- A finger piece on a toy's chest. It moves the lever of a three-position switch inside, 2 mm to each side of the middle, with about 2 N.
- Datum: the centre of the slot in the chest, midway through the 1.5 mm wall, so the chest's face lies about 0.75 mm further out. Depths run inward from the datum, square to the slot.
- The slot is 3.6 mm high and 9 long, crosswise.
- Behind it the body forms a channel 5.4 mm high and 14.6 long, from 2.3 to 3.6 mm deep. Lips at its back leave 3.8 mm open. The upper lip, and the channel's roof with it, is in the left half only.
- The switch's lever is 1.5 mm wide along the travel. Its tip lies 4.2 mm deep and 0.7 above the centre, and it slants downward, 34 degrees from the slot's normal, as it goes in.
- The switch is fitted first; the slider must stay on its lever until the body closes round both.
- 300,000 a year.

The channel guides this piece and the switch supplies the detents, so it can be one small ABS moulding with no spring. The knob forms in one half of the mould, the fork in the other.

A plate of 5.2 x 10.4 x 1.1 mm runs in the channel with 0.1 mm on each face. Its ends meet the channel's ends after 2.1 mm, just past the switch's 2 mm, so once the prongs have given 0.1 mm, a hard push lands on the body.

The knob is about 3.1 mm across, to pass the 3.6 mm slot. It reaches 2.1 mm out from the datum, which leaves about 1.35 mm proud of the chest's face, and has a well-rounded end for the fingertip.

At the back two prongs, 2 mm long, straddle the lever. They are 2.2 mm high because the lever slants across them. The gap is 1.42 mm for a 1.5 mm lever, a light squeeze that keeps the slider on the switch during assembly and takes out lost motion. Chamfers on the prongs guide it on.

The part in FreeCAD (millimetres):

```python
"""Slider. The origin is the centre of the slot; x runs up the chest, y along the slot and z outward, so depths are negative."""

import math
import FreeCAD as App
import Part
from FreeCAD import Vector

DRAFT = 0.7
LEAD_IN = 0.4  # chamfer on the prongs
KNOB_D, KNOB_OUT = 3.2, 2.1
SLIDER, SLIDER_DEPTH, PRONG = (5.2, 10.4, 1.1), 2.4, (2.2, 1.1, 2)  # the plate behind the slot and its fork
FORK_GRIP = 0.08
SWITCH_LEVER = (2.1, 1.5, 1.5)
tan = lambda degrees: math.tan(math.radians(degrees))


def post(start, end, d, draft=DRAFT):
    """A round post or hole, d across at its start, that widens toward its end."""
    start, axis = Vector(*start), Vector(*end) - Vector(*start)
    return Part.makeCone(d / 2, d / 2 + axis.Length * tan(draft), axis.Length, start, axis)


high, long, thick = SLIDER
knob = post((0, 0, KNOB_OUT), (0, 0, -SLIDER_DEPTH), KNOB_D - 0.1)
knob = knob.makeFillet(1.2, [e for e in knob.Edges if abs(e.CenterOfMass.z - KNOB_OUT) < 1e-3])

plate = Part.makeBox(high, long, thick, Vector(-high / 2, -long / 2, -SLIDER_DEPTH - thick))
plate = plate.makeFillet(0.5, [e for e in plate.Edges if e.BoundBox.ZLength > thick / 2])

# the fork grips the switch's lever, so that the slider stays on it
gap = SWITCH_LEVER[1] - FORK_GRIP
bottom = -SLIDER_DEPTH - thick - PRONG[2]
prongs = [Part.makeBox(*PRONG, Vector(0.6 - PRONG[0] / 2, y, bottom)) for y in (-gap / 2 - PRONG[1], gap / 2)]

slider = plate.multiFuse([knob] + prongs).removeSplitter()
inner_edges = [
    e for e in slider.Edges
    if abs(e.CenterOfMass.z - bottom) < 1e-3 and abs(abs(e.CenterOfMass.y) - gap / 2) < 1e-3
]
slider = slider.makeChamfer(LEAD_IN, inner_edges)

result = slider
Part.show(result)
```
